In a radio-frequency massage head a round centre pole sits inside a ring pole. One part must insulate the two and keep them concentric. Depths run from the circuit board, on which both poles rest, toward the skin.

- Ring pole: bore 13 mm down to 14 mm, then 22 mm to its face at 19 mm.
- Centre pole: stem 8 mm in diameter down to 16 mm, then a head of 17 mm to its face at 21 mm.
- Up to 90 V between the poles.
- Both poles must touch the board, which takes the pressing force on the centre pole.
- The assembly has to hold together before it is screwed to the board.
- Skin, massage oil and disinfectant reach the front; temperature up to 43 °C.
- 1,200 a year.

Acetal insulates, takes up little water and turns cleanly, so the sleeve is turned from bar.

It grips both poles by press fits of 0.05 mm: 13.05 mm outside in the ring's bore and 7.95 mm inside on the stem. That centres the poles and keeps the set together on the bench. The wall between them is about 2.5 mm.

At the front it widens to 21.9 mm and fills the space round the centre pole's head, with a shoulder against the step in the ring's bore. Its front face stays 1 mm behind the ring's, so that the poles and not the sleeve press on the skin. The surface path between the poles is the 2.5 mm straight across this face, which is enough for 90 V; setting the face back doesn't lengthen it, as the walls beside it are bare metal.

Two small gaps keep the poles on the board. The sleeve ends 0.3 mm short of it, and 0.2 mm stays free under the centre pole's head.

CAD program (FreeCAD, mm):

```python
"""Pole sleeve. The board lies at z = 3 and the skin toward -z, so a depth from the board is 3 - z."""

import FreeCAD as App
import Part
from FreeCAD import Vector


def turned(rows):
    """The solid of revolution about Z of a counter-clockwise profile of (r, z)."""
    points = [Vector(r, 0, z) for r, z in rows]
    face = Part.Face(Part.makePolygon(points + points[:1]))
    return face.revolve(Vector(0, 0, 0), Vector(0, 0, 1), 360)


HEAD_FLOOR = 3
POLE_L = 16
POLE_CUP = 22
TIP_D = 17
POLE_BORE = 13
POLE_PRESS = 0.05
TIP_STEM = 8


def between(outside, inside):
    """A turned ring from two runs of (diameter, z), both from its lower end up."""
    return turned([(d / 2, z) for d, z in outside + inside[::-1]])


SLEEVE_OUT = [(POLE_CUP - 0.1, 1 - POLE_L), (POLE_CUP - 0.1, 5 - POLE_L), (POLE_BORE + POLE_PRESS, 5 - POLE_L), (POLE_BORE + POLE_PRESS, HEAD_FLOOR - 0.8), (POLE_BORE - 0.6, HEAD_FLOOR - 0.3)]
SLEEVE_IN = [(TIP_D + 0.1, 1 - POLE_L), (TIP_D + 0.1, 3.2 - POLE_L), (TIP_STEM - POLE_PRESS, 3.2 - POLE_L), (TIP_STEM - POLE_PRESS, HEAD_FLOOR - 0.3)]

result = between(SLEEVE_OUT, SLEEVE_IN)
Part.show(result)
```
